Design the piece that joins a prosthetic thigh socket to a powered knee's output shaft. Measure from the knee axis and from the shaft's shoulder.

- Shaft: 20 mm, with a 6 x 6 x 36 mm parallel key centred 20 mm from the shoulder. A bearing cheek stands at 40.5 mm.
- Socket side: a male pyramid on the thigh line, also 20 mm from the shoulder. Its tip is 37 mm above the axis, its 11 mm square neck 47.5 mm; the flanks between lean 15 deg. Its dome's 26 mm radius is centred at 72.5 mm. Four M8 set screws grip it.
- Stops on the shank: a land 5 mm below the axis, from 17 to 24.7 mm ahead of it, met 8.5 deg past straight; and a face 20 mm from the axis, parallel to the thigh, met at 118.5 deg of bend. Each has a rubber pad in a 6 mm pocket, 0.6 mm proud. Between the stops 17.5 mm round the axis is free, and above them all is open.

The shaft passes 85 N m. A straight-leg load of 126 N m comes whole on the front stop when the drive is off. Five a year.

The shaft, the pyramid and both stops meet in this piece, so I mill it in one from 7075 and broach the keyway.

It is 40 mm wide, which leaves 0.5 mm to the cheek. Round the shaft its radius is 14 mm, well inside the free 17.5. The keyway faces up into the solid neck, where it doesn't thin the 4 mm wall. At 85 N m the key bears 8.5 kN on about 30 x 2.5 mm, or 113 MPa. An M5 screw down the thigh line holds it.

The collar is 39.6 mm across, with a 24.5 mm square pocket that leaves the pyramid room to tilt. Its 8 mm corner radii keep metal between the set screws, and 3.5 mm remains above their holes. A conical mouth seats the dome.

The sides stand 20 mm from the thigh line, so the rear one lands flat on the bend stop. An 8 mm wide ear at the front meets the other. With the drive off it takes all 126 N m: 6 kN at 21 mm, or about 180 MPa on the 33 mm² that the pad's pocket leaves, little more than a third of the alloy's yield.

CAD program (CadQuery, mm):

```python
"""Knee hub. X points to the rear and Y up the thigh, both from the knee axis. The shaft's shoulder is at Z = -4.5, and the cheek lies toward -Z."""

import math
import cadquery as cq

KNEE_RANGE = (-5, 115)
OVERRUN = 3.5  # from the end of a range to its metal stop; a pad meets 1 to 2 degrees earlier


def polar(r, angle, at=(0, 0)):
    return at[0] + r * math.cos(math.radians(angle)), at[1] + r * math.sin(math.radians(angle))


def turned(point, angle, at=(0, 0)):
    """A point of a frame that lies at `at` and is turned by `angle`; a radius behind x and y is kept."""
    return *polar(point[1], angle + 90, polar(point[0], angle, at)), *point[2:]


LEAD_IN = 0.3
JOINT_SHAFT = 20
HUB_R, HUB_Z, HUB_TOP, RECEIVER_Y, RECEIVER_D, RECEIVER_POCKET = 14, (-44.5, -4.5), 51.5, 34.5, 39.6, 24.5
RECEIVER_CORNER = 8  # leaves the collar thick between its set screws
THIGH_Z = sum(HUB_Z) / 2
HUB_HALF = 20
STOP_EAR = 8
STOP_LAND = -5
KEY = 6
KEY_DEPTH = 3.5
DOME_R = 26
DOME_Y = 72.5
PYRAMID_NECK = 11
PYRAMID_Y = (37, 47.5)
FLANK = 15
SET_SCREW_Y = 40.5


def bends(circles):
    """A band runs anticlockwise round circles (x, y, radius). For each: the angle at which it runs on, its sweep, and the ends of the straight that follows."""
    pairs = list(zip(circles, circles[1:] + circles[:1]))
    out = [math.degrees(math.atan2(b[1] - a[1], b[0] - a[0]) - math.acos((a[2] - b[2]) / math.dist(a[:2], b[:2]))) for a, b in pairs]
    for k, (a, b) in enumerate(pairs):
        way = math.copysign(1, a[2])
        yield a, out[k - 1], way * (way * (out[k] - out[k - 1]) % 360), (polar(a[2], out[k], a), polar(b[2], out[k], b))


def wrap(circles, z):
    """The outline of such a band, at height z."""
    band = list(bends(circles))
    first, start = band[0][:2]
    outline = cq.Workplane("XY", origin=(0, 0, z)).moveTo(*polar(first[2], start, first))
    for circle, start, sweep, straight in band:
        if circle[2]:
            outline = outline.threePointArc(*(polar(circle[2], start + sweep * t, circle) for t in (0.5, 1)))
        outline = outline.lineTo(*straight[1])
    return outline.close()


def across_thigh(y):
    """A workplane at height y on the thigh's axis, with its normal up the limb."""
    return cq.Workplane(cq.Plane(origin=(0, y, THIGH_Z), xDir=(1, 0, 0), normal=(0, 1, 0)))


SET_SCREW_R = PYRAMID_NECK / 2 + (PYRAMID_Y[1] - SET_SCREW_Y) * math.tan(math.radians(FLANK))
SEAT_TIP = DOME_Y - DOME_R / math.cos(math.radians(30))
KEY_TOP = JOINT_SHAFT / 2 - KEY_DEPTH + KEY


def hub_outline(z):
    neck = [(HUB_R + 8, 17, -8), (HUB_HALF - 2, 27, 2), (HUB_HALF, RECEIVER_Y, 0)]
    return wrap([(0, 0, HUB_R), *neck, *((-x, y, r) for x, y, r in neck[::-1])], z)


def stop_ear(z):
    """Lands on the shank's front stop, 8.5 degrees past straight."""
    straight, land = KNEE_RANGE[0] - OVERRUN, STOP_LAND
    blend = turned((-math.sqrt((HUB_R + 6.21) ** 2 - (land - 6.2) ** 2), land - 6.2, -6.2), straight)
    return wrap([(0, 0, HUB_R - 0.5), (0, RECEIVER_Y - 3, 0), (2 - HUB_HALF, 27, 1.9), turned((-25, land + 1, 1), straight), blend], z)


hub_length = HUB_Z[1] - HUB_Z[0]
receiver_height = HUB_TOP - RECEIVER_Y

part = (
    hub_outline(HUB_Z[0]).extrude(hub_length)
    .union(stop_ear(HUB_Z[1] - STOP_EAR).extrude(STOP_EAR))
    .union(across_thigh(RECEIVER_Y).circle(RECEIVER_D / 2).extrude(receiver_height))
)

receiver_pocket = (
    across_thigh(RECEIVER_Y)
    .rect(RECEIVER_POCKET, RECEIVER_POCKET)
    .extrude(receiver_height)
    .edges("|Y")
    .fillet(RECEIVER_CORNER)
)
dome_seat = (
    cq.Workplane("XY", origin=(0, 0, THIGH_Z))
    .polyline([(0, SEAT_TIP), ((HUB_TOP - SEAT_TIP) * math.sqrt(3), HUB_TOP), (0, HUB_TOP)])
    .close()
    .revolve(360, (0, 0), (0, 1))
)
part = part.cut(receiver_pocket).cut(dome_seat)

set_screw = (
    cq.Workplane(cq.Plane(origin=(SET_SCREW_R, SET_SCREW_Y, THIGH_Z), xDir=(0, 0, 1), normal=(*polar(1, FLANK), 0)))
    .circle(8 / 2)
    .extrude(16)
)
for k in range(4):
    part = part.cut(set_screw.rotate((0, 0, THIGH_Z), (0, 1, THIGH_Z), 90 * k))

# A bore with a lead-in at its mouth.
shaft_seat = (
    cq.Workplane("XZ")
    .polyline([
        (0, HUB_Z[1]),
        (JOINT_SHAFT / 2 + LEAD_IN, HUB_Z[1]),
        (JOINT_SHAFT / 2, HUB_Z[1] - LEAD_IN),
        (JOINT_SHAFT / 2, HUB_Z[0]),
        (0, HUB_Z[0]),
    ])
    .close()
    .revolve(360, (0, 0), (0, 1))
)
keyway = (
    cq.Workplane("XY", origin=(0, 0, HUB_Z[0]))
    .center(0, (KEY_TOP + 0.3) / 2)
    .rect(KEY, KEY_TOP + 0.3)
    .extrude(hub_length)
)
part = part.cut(shaft_seat).cut(keyway)

part = (
    part
    .cut(across_thigh(0).circle(5 / 2).extrude(22))
    .cut(across_thigh(22).circle(10 / 2).extrude(RECEIVER_Y - 22))
)

result = part
```
